One end of a scrubbing roller is driven by a short shaft through the brush deck's side plate. This part holds that shaft's bearings. Distances run along the shaft from the plate's inner face, positive outwards.

- Plate: 4 mm thick, with a 19 mm hole for the shaft and three countersunk holes for M4 on a 44 mm circle.
- Shaft: 8 mm, stepping up to 10 mm at -14. Two 608 bearings (8 x 22 x 7) sit side by side between this step and the plate.
- A 10 x 22 x 7 lip seal keeps slurry from the bearings on the roller's side.
- The roller's rim begins at -10. Its end is hollow, 40 mm in bore, down to -37, and turns round the housing.
- Belt pull on the shaft: up to 200 N at +17, at 800 rpm.
- Dirty water and detergent all round; 3,000 a year.

Everything here is round and on one axis, so I turn it from 6061-T6 bar. Bearing and seal seats need to be true to each other, and the metal stands up to wet floors.

The belt pulls outside both bearings, whose centres are only 7 mm apart. The outer one therefore sees 200 x 27.5 / 7 = 790 N. A body of 34 mm leaves 6 mm of wall round the 22 mm seat and still clears the turning roller by 3 mm.

The bearing seat is 14 mm deep and ends at an 18 mm shoulder. The plate's 19 mm hole covers the outer ring on the other side, so the housing needs no retaining ring. The seal has its own 22 mm seat, 7 mm deep, at the far end. Overall length is 32 mm, 5 mm short of the hollow's floor.

A flange 54 mm across and 5 mm thick takes three M4 threads. The countersunk heads also centre the housing on the plate.

CAD program (build123d, mm):

```python
"""Bearing housing. z = 0 on the deck plate: two 608 bearings on that side, and the lip seal at the far end."""

from build123d import *

HOUSING_D, HOUSING_L, HOUSING_FLANGE, HOUSING_PCD = 34, 32, (54, 5), 44


def turned(profile):
    """A piece of revolution about z, from (diameter, z) corners."""
    with BuildPart() as piece:
        with BuildSketch(Plane.XZ):
            Polygon(*[(d / 2, z) for d, z in profile], align=None)
        revolve(axis=Axis.Z)
    return piece.part


d, t = HOUSING_FLANGE
with BuildPart() as housing:
    add(turned([(22.8, 0), (d, 0), (d, -t), (HOUSING_D, -t), (HOUSING_D, 0.5 - HOUSING_L), (HOUSING_D - 1, -HOUSING_L), (22.8, -HOUSING_L), (22, 0.4 - HOUSING_L),
                (22, 7 - HOUSING_L), (18, 7 - HOUSING_L), (18, -14), (22, -14), (22, -0.4)]))
    with PolarLocations(HOUSING_PCD / 2, 3, 90):
        Cylinder(2, 12, mode=Mode.SUBTRACT)

result = housing.part
```
